A drone's right canard needs a smooth transition to the body. In mm, in the canard's own frame: x from the centreline (right is negative), y from the wing's trailing edge (forward is negative), z from the canard's chord line.

- The canard's panel starts at x = -205 and runs from y = -1,036 to -880. It is 24 thick, with a camber line 12 high at mid chord and skins of 0.5.
- The body's side lies at x = -145, -161 and -165 where y = -1,120, -1,010 and -920. The canard sits 3° nose down against the body.
- A carbon spar, 10 across, runs through at y = -945, z = 11.7. It takes the bending from about 60 N of lift.
- The panel stands on this end while liquid foam is poured in from its tip, so the end must be tight.
- Bonded to body, spar and skins; outdoors.
- 60 a year.

The spar takes the bending, so this piece mainly shapes the air and closes the panel. Its surface flares from the canard's section to a body that curves in both directions. Nylon powder printing follows that directly, with no mould for each hand.

The section grows from 24 mm thick at the panel to about 36 at the body, where it is cut to the body's side less 0.18 mm for glue. The 3° is built into that cut, but the cut can't set it: the body's side is nearly flat here and the spar is round, so a turn of 1° changes the gap by less than 0.2 mm, which the glue hides. A jig must hold the canard at 3° to the body until the glue has set.

It is hollow, with a wall of about 1.4 mm and the body side open. A solid web stays round the spar, with a 10.4 mm bore for gluing.

Outboard, a plug enters the skins by 8 mm. Two pockets lighten it from inside but stop 1.5 mm short of its end face, and that closed face holds the liquid foam back as far as y = -904, where the plug ends. Behind it the foam runs on to the step at x = -205, and only the glue between the skins' ends and the step stops it there, so that joint must be filled all round before the foam is poured. The tail of the section is left solid, as it is too thin to hollow.

The part in build123d (millimetres):

```python
"""Right canard root."""

import math
from functools import cache
from build123d import *

WING_WALL = 0.5
FAIRING_WALL = 1.2
BOND = 0.18
RIB = 2
PLUG = 8
NOSE = -1385
BODY_ROWS = ((NOSE, 0, 0, 0), (-1375, 35, 32, 26), (-1355, 58, 55, 42), (-1320, 84, 82, 60), (-1240, 117, 119, 83), (-1120, 145, 147, 101), (-1010, 161, 155, 113),
             (-920, 165, 157, 119), (-520, 165, 157, 122), (-380, 164, 151, 118), (-220, 162, 134, 103), (-100, 159, 102, 81), (40, 155, 46, 42))
FULLNESS = {1: 3, -1: 2.6}  # of the section above and below: 2 would be an ellipse
DRAFT = 0.02
CANARD_Z, CANARD_TOE, CANARD_ROOT, CANARD_CAP, CANARD_TIP = 7.2, 155.5, 205, 578, 594  # CANARD_Z is its spar's height
CANARD_SET, CANARD_ARCH = -3, 12  # its angle against the wing, negative for nose down, and the height of its camber line: a high-lift section, hollow underneath, of 8 % camber at the root and 10.5 % at the tip
CANARD_ROWS = ((140, -1088, -842, 58, 1.2, 0), (152, -1072, -854, 44, 1.2, 0), (165, -1056, -866, 33, 1.2, 0), (182, -1043, -876, 26.5, 1.2, 0), (CANARD_ROOT, -1036, -880, 24, 1.2, 0),
               (400, -1014, -880, 20, 1.2, 0), (CANARD_CAP, -994, -880, 16.5, 1.2, 0), (589, -990, -880, 13.5, 1.2, 0), (CANARD_TIP, -976, -884, 4, 0.6, 0))
CANARD_SPAR = (-945, 11.7, 10, 8)


def steps(a, b, count):
    return [a + (b - a) * k / count for k in range(count + 1)]


@cache
def slopes(rows):
    rates = [[(q - p) / (b[0] - a[0]) for p, q in zip(a, b)] for a, b in zip(rows, rows[1:])]
    return [rates[0], *([2 * p * q / (p + q) if p * q > 0 else 0 for p, q in zip(a, b)] for a, b in zip(rates, rates[1:])), rates[-1]]


def through(rows, u):
    """The sizes at station u, on curves that pass through the rows and never overshoot them."""
    k = min(max(sum(r[0] <= u for r in rows) - 1, 0), len(rows) - 2)
    h = rows[k + 1][0] - rows[k][0]
    t = (u - rows[k][0]) / h
    return [(1 + 2 * t) * (1 - t) ** 2 * a + t * (1 - t) ** 2 * h * p + t * t * (3 - 2 * t) * b + t * t * (t - 1) * h * q
            for a, b, p, q in zip(rows[k], rows[k + 1], slopes(rows)[k], slopes(rows)[k + 1])][1:]


def solve(falling, low, high):
    """Where a falling function passes zero."""
    for _ in range(22):
        middle = (low + high) / 2
        low, high = (middle, high) if falling(middle) > 0 else (low, middle)
    return low


class Skin:
    """An outer surface: u is the station along its axis, v runs round the section, side is 1 above the chord plane and -1 below."""

    def normal(self, side, u, v):
        along = self.place(side, u + 0.01, v) - self.place(side, u - 0.01, v)
        return along.cross(self.place(side, u, v + 0.001) - self.place(side, u, v - 0.001)).normalized() * side

    def point(self, side, u, v, depth=0):
        """The point at station u that lies so deep under the surface."""
        if not depth:
            return self.place(side, u, v)
        at = u
        for _ in range(3):
            p = list(self.place(side, at, v) - self.normal(side, at, v) * depth)
            at += u - p[self.axis]
        p[self.axis] = u
        return Vector(*p)

    def half(self, side, us, vs, depth=0, floor=20):
        """All that lies deeper than depth on one side; it runs on past the chord plane."""
        wires = []
        for u in us:
            row = [self.point(side, u, v, depth) for v in vs]
            a, b = (Vector(p.X, p.Y, -side * (floor + depth)) for p in (row[0], row[-1]))
            wires.append(Wire([Edge.make_spline(row, parameters=list(range(len(row)))), Edge.make_line(row[-1], b), Edge.make_line(b, a), Edge.make_line(a, row[0])]))
        return Solid.make_loft(wires)


class Hull(Skin):
    """Full, rounded sections across y; v is the angle from +x over the top."""
    axis = 1

    def __init__(self, rows, fullness, lean, origin=None):
        self.rows = rows if origin is None else tuple((math.sqrt(r[0] - origin), *r[1:]) for r in rows)
        self.fullness, self.lean, self.origin = fullness, lean, origin

    def place(self, side, y, v):
        half, *highs = through(self.rows, y if self.origin is None else math.sqrt(y - self.origin))
        c, s, n, high = math.cos(math.radians(v)), math.sin(math.radians(v)), self.fullness[side], highs[side < 0]
        r = (abs(c) ** n + abs(s) ** n) ** (-1 / n)
        return Vector((half - self.lean * high * s * r) * c * r, y, side * high * s * r)

    def ring(self, y, depth):
        return [*(self.point(1, y, v, depth) for v in steps(0, 180, 24)), *(self.point(-1, y, v, depth) for v in steps(180, 0, 24)[1:-1])]

    def whole(self, ys, depth):
        return Solid.make_loft([Wire([Edge.make_spline(self.ring(y, depth), periodic=True, parameters=list(range(49)))]) for y in ys])

    def section(self, y, depth):
        """The room inside, as a sketch in x and z."""
        return Face(Wire([Edge.make_spline([Vector(p.X, p.Z) for p in self.ring(y, depth)], periodic=True, parameters=list(range(49)))]))

    def reach(self, y, z, depth):
        """Half the width at height z."""
        side = 1 if z > 0 else -1
        return self.point(side, y, solve(lambda v: abs(z) - abs(self.point(side, y, v, depth).Z), 0, 90), depth).X

    def crown(self, x, y):
        """The point on the top at x and y, and the normal there."""
        v = solve(lambda v: self.place(1, y, v).X - x, 0, 180)
        return self.place(1, y, v), self.normal(1, y, v)

    def seat(self, x, y):
        """A plane on the top at x and y that follows the slope along y, and stays level across."""
        at, n = self.crown(x, y)
        return Plane(at, (1, 0, 0), (0, n.Y, n.Z))


class Foil(Skin):
    """NACA four-digit sections across x; v is the root of the chord fraction. camber is a share of the thickness, arch a height at mid chord."""
    axis = 0

    def __init__(self, rows, camber, arch=0):
        self.rows, self.camber, self.arch = rows, camber, arch

    def place(self, side, x, v):
        front, back, thick, edge, hump = through(self.rows, x)
        s = v * v
        half = 5 * thick * (0.2969 * abs(v) - 0.126 * s - 0.3516 * s ** 2 + 0.2843 * s ** 3 - 0.1036 * s ** 4) + edge * s ** 4
        rise = 15 * self.camber * thick * s * (1 - s) ** 5 + 4 * self.arch * s * (1 - s) + 6.75 * hump * s * s * (1 - s) * (side > 0)
        return Vector(x, front + (back - front) * s, side * math.copysign(half, v) + rise)

    def fraction(self, x, y):
        front, back = through(self.rows, x)[:2]
        return math.sqrt((y - front) / (back - front))

    def ring(self, x, depth, back=None):
        vs = steps(0, 1 if back is None else self.fraction(x, back), 18)
        row = [*(self.point(1, x, v, depth) for v in vs[::-1]), *(self.point(-1, x, v, depth) for v in vs[1:])]
        for k in (0, -1) if back is not None else ():
            row[k] = Vector(x, back, row[k].Z)
        return row

    def whole(self, xs, depth=0, back=None):
        return Solid.make_loft([closed(self.ring(x, depth, back)) for x in xs], ruled=len(xs) == 2)

    def hollow(self, xs, depth, share):
        """The room in a fairing, as far back as a share of the chord."""
        return Solid.make_loft([closed(self.ring(x, depth, self.place(1, x, math.sqrt(share)).Y)) for x in xs], ruled=len(xs) == 2)

    def section(self, x, depth, back):
        """The room inside ahead of y = back, as a sketch in y and z."""
        return Face(closed([Vector(p.Y, p.Z) for p in self.ring(x, depth, back)]))

    def seat(self, x, y):
        """The plane that touches the upper side at x and y."""
        a, b = (self.place(1, u, self.fraction(u, y)) for u in (x, x + 1))
        return Plane(a, b - a, self.normal(1, x, self.fraction(x, y)))


def closed(row):
    return Wire([Edge.make_spline(row, parameters=list(range(len(row)))), Edge.make_line(row[-1], row[0])])


def block(x0, x1, y0, y1, z0, z1):
    return Solid.make_box(abs(x1 - x0), abs(y1 - y0), abs(z1 - z0), Plane((min(x0, x1), min(y0, y1), min(z0, z1))))


def rod(at, along, d, length):
    return Solid.make_cylinder(d / 2, length, Plane(at, z_dir=along))


def drill(holes):
    """Takes holes (start, direction, diameter, depth) out of the part that is being built."""
    if holes:
        add([rod(*hole) for hole in holes], mode=Mode.SUBTRACT)


HULL = Hull(BODY_ROWS, FULLNESS, DRAFT, NOSE)
CANARD = Foil(CANARD_ROWS, 0, CANARD_ARCH)
LEFT = (1, 0, 0)
CANARD_PLACE = Pos(0, CANARD_SPAR[0], CANARD_Z) * Rot(-CANARD_SET, 0, 0) * Pos(0, -CANARD_SPAR[0], -CANARD_SPAR[1])


def web_round(tube_sizes, x0, x1, more=0):
    """What stays of a hollow fairing round a tube."""
    y, _, d, _ = tube_sizes
    half = d / 2 + more + 1.5
    return block(x0, x1, y - half, y + half, -60, 60)


def pockets(x0, x1, slots):
    """Takes slots (y, z, length, height) along x out of the part that is being built."""
    with BuildSketch(Plane.YZ.offset(x0)) as s:
        for y, z, length, height in slots:
            with Locations((y, z)):
                SlotOverall(length, height)
    extrude(s.sketch, amount=x1 - x0, dir=LEFT, mode=Mode.SUBTRACT)


def run_inward(form, length):
    """A form whose inboard end runs on straight."""
    return form.fuse(Solid.extrude(form.faces().sort_by(Axis.X)[0], (-length, 0, 0)))


@cache
def make_left_canard_root():
    """The canard's hollow root fillet, cut to the body's side."""
    y, z, d, _ = CANARD_SPAR
    with BuildPart() as p:
        add(run_inward(CANARD.whole(steps(CANARD_TOE, CANARD_ROOT, 10)), PLUG))
        add(CANARD_PLACE.inverse() * HULL.whole(steps(-1110, -820, 8), -BOND), mode=Mode.SUBTRACT)
        extrude(Plane.YZ.offset(CANARD_ROOT - 1) * CANARD.section(CANARD_ROOT + PLUG, WING_WALL + BOND, -904), amount=PLUG + 1, dir=LEFT)
        add(run_inward(CANARD.hollow(steps(CANARD_TOE + 0.5, CANARD_ROOT - RIB, 10), FAIRING_WALL + 0.2, 0.86), PLUG).cut(web_round(CANARD_SPAR, 130, CANARD_ROOT)), mode=Mode.SUBTRACT)
        drill([((130, y, z), LEFT, d + 0.4, 100)])
        pockets(CANARD_ROOT - 2 * RIB, CANARD_ROOT + PLUG - 1.5, [(-984, 9.5, 50, 11), (-924, 8.5, 22, 5)])
    return p.part


part = make_left_canard_root()

with BuildPart() as p:
    add(part.mirror(Plane.YZ))

result = p.part
```
